- One of two fork arms that lift a parcel container inside a robot.
- Datum: the container's middle. The fork's steel back plate has its face 218.5 mm behind it. The tines run forward, 100 mm either side of the middle.
- Container: 400 mm long, 40 kg with its load, shared by both tines.
- The tine must not reach past the container's front edge, 200 mm ahead of the middle.
- Two guides centre the container on the belt that brings it in. They end 189 mm ahead of the middle, and the empty fork travels sideways past those ends at their height, so the tine must stop short of them.
- It also passes empty through lanes 31 mm high, and needs 5 mm clear above and below.
- The tine's own bending may lower its tip by 2 mm at most.
- The robot works outdoors, and damp gets in while its doors are open. Thousands of lifts a year.
- 20 a year.

The lanes leave 21 mm for the tine's height, and a square tube makes the most of that. It is 19.05 x 1.6 mm mild steel, sawn 393.5 mm long, welded to the back plate and painted with it against rust. Its tip ends 175 mm ahead of the container's middle, 25 mm short of the front edge and 14 mm short of the guides.

Each tine carries 196 N at 218.5 mm from the plate, so 43 N m. On 547 mm³ that is 78 MPa, a third of the yield stress, which suits a part that is loaded thousands of times.

Stiffness decides the material. The tip sinks about 1.4 mm in steel. An aluminium tube of the same section would sink three times as far and miss the 2 mm limit. The tube has no holes or bends, so it costs one saw cut at each end.

The part in build123d (millimetres):

```python
"""Tine, along y about its own middle, with its tip toward -y. The container's middle lies at y = -21.7.
TINE_TIP and MAST_Y are measured from the robot's middle, which is 15 mm ahead of the container's."""

import math
from build123d import *

PLATE_10 = 9.53
TUBE_WALL = 1.6
TUBE_R = 3
RIVET_NUTS = {4: (6, 7, 10), 5: (7, 8, 11)}
TINE = 19.05
TINE_TIP = -160
GUIDE_H = 28
MAST_Y = 271
FORK_Y = MAST_Y - GUIDE_H
TINE_L = FORK_Y - PLATE_10 - TINE_TIP


def rounded(corners):
    """For each corner (u, v): where its edge arrives, the middle of its arc, and where the next edge leaves.
    A third number is the corner's radius, or below 0 its chamfer."""
    points, stops = [Vector(c[:2]) for c in corners], []
    for k, (point, corner) in enumerate(zip(points, corners)):
        back, on = (points[k - 1] - point).normalized(), (points[(k + 1) % len(points)] - point).normalized()
        size, half = corner[2] if len(corner) > 2 else 0, math.radians(back.get_angle(on)) / 2
        reach = size / math.tan(half) if size > 0 else -size
        middle = point + (back + on).normalized() * (size / math.sin(half) - size) if size > 0 else None
        stops.append((point + back * reach, middle, point + on * reach))
    return stops


def face_through(stops):
    edges = []
    for (start, middle, end), following in zip(stops, [*stops[1:], stops[0]]):
        if (end - start).length > 1e-6:
            edges.append(Edge.make_line(start, end) if middle is None else Edge.make_three_point_arc(start, middle, end))
        if (following[0] - end).length > 1e-6:
            edges.append(Edge.make_line(end, following[0]))
    face = Face(Wire(edges))
    return face if face.normal_at().Z > 0 else -face


def outline(*corners):
    """A face through corners, which may be rounded or chamfered."""
    return face_through(rounded(corners))


def tube_solid(w, h, wall, length):
    """A rectangular tube along z, about its middle."""
    ring_of = lambda inset: outline(*[(x * (w / 2 - inset), y * (h / 2 - inset), TUBE_R - inset) for x, y in ((1, 1), (-1, 1), (-1, -1), (1, -1))])
    return Solid.extrude(Pos(0, 0, -length / 2) * (ring_of(0) - ring_of(wall)), (0, 0, length))


def nut_holes(seats):
    for d, seat in seats:
        body, head, length = RIVET_NUTS[d]
        with Locations(seat):
            CounterSinkHole(body / 2, head / 2, length, 90)


length = TINE_L
wall = TUBE_WALL
seats = ()
side = TINE

with BuildPart() as piece:
    add(Rot(90, 0, 0) * tube_solid(side, side, wall, length))
    nut_holes(seats)

result = piece.part
```
